A remote has one key to open a window and one to close it. Both should be the same piece, turned round, so 40,000 a year are needed.

Zero is the top of the switch's button. The button is 3.5 mm wide, travels 0.25 mm and needs 3.5 N. The switch's body, 6 x 6 mm, begins 0.8 mm lower, and the circuit board lies at -4.3 mm. The case's front is 1.3 mm thick with its outer face at +1.9 mm, where the key should end flush. Its window is 12.4 mm wide; three keys stand in a row there at a pitch of 12 mm, with no bars between them.

The key drops in from inside before the board does, must not fall out through the window, and should be readable without print that wears off.

The cap measures 12 x 11.8 mm, which leaves 0.2 mm to the window's sides and to the next key. It is moulded in ABS.

Neighbouring keys leave no room above and below, so the feet that hold it in stand out at the sides only, by 1.2 mm each. Their tops lie 0.3 mm under the case's front. The key therefore rests on the button, not on the case.

A round pad, about 4 mm wide, meets the button. Around it the cap is hollow under a 1.4 mm roof, so it can sink over the 6 mm switch body without touching, and the walls stay thin enough to mould without sink marks.

The arrow is an outline sunk 0.25 mm into the top. It can't wear off like print, and it can be felt. Everything but the arrow is symmetrical, so the same key, turned by 180 degrees, serves for closing.

The model, in CadQuery:

```python
"""Remote arrow key."""

import math
import cadquery as cq

TACT_BUTTON = 3.5
KEY_RISE = 1.9
KEY_T = 1.4
KEY_FOOT = 1.2
KEY_PLAY = 0.3
REMOTE_WALL = 1.3
REMOTE_KEY = (12, 11.8)


def lean(height, draft):
    return abs(height) * math.tan(math.radians(draft))


def pad(width, length, z0, z1, draft=1.0, r=0.0):
    """A block of that size at z0, which narrows by its draft on the way to z1."""
    outline = cq.Sketch().rect(width, length)
    if r:
        outline = outline.vertices().fillet(r).reset()
    return cq.Workplane("XY", origin=(0, 0, z0)).placeSketch(outline).extrude(z1 - z0, taper=draft)


def key_base(face):
    return KEY_RISE - face - KEY_PLAY - KEY_FOOT


width, length = REMOTE_KEY
base, mark = key_base(REMOTE_WALL), 0.42 * length
ceiling = KEY_RISE - KEY_T

boss_r = (TACT_BUTTON + 0.5) / 2
boss = cq.Workplane(
    obj=cq.Solid.makeCone(
        boss_r, boss_r - lean(ceiling, 1), ceiling, cq.Vector(0, 0, ceiling), cq.Vector(0, 0, -1)
    )
)

piece = (
    pad(width, length, base, KEY_RISE, 1, 0.5)
    .union(pad(width + 2.4, length - 3, base, base + KEY_FOOT, 1))
    .cut(pad(width - 2 * KEY_FOOT, length - 2 * KEY_FOOT, base, ceiling, 1))
    .union(boss)
)

# Rounds the inside corners under the top of the key
piece = piece.edges(
    cq.selectors.BoxSelector(
        (-width / 2, -length / 2, ceiling - 0.1),
        (width / 2, length / 2, ceiling + 0.1),
        boundingbox=True,
    )
).fillet(0.4)

arrow = [(-0.65 * mark, -mark / 2), (0.65 * mark, -mark / 2), (0, 0.6 * mark)]
top = cq.Workplane("XY", origin=(0, 0, KEY_RISE))
sign = top.polyline(arrow).close().extrude(-0.25)
island = (
    cq.Workplane("XY", origin=(0, 0, KEY_RISE))
    .polyline(arrow)
    .close()
    .offset2D(-0.6, "intersection")
    .extrude(-0.25)
)

result = piece.cut(sign.cut(island))
```
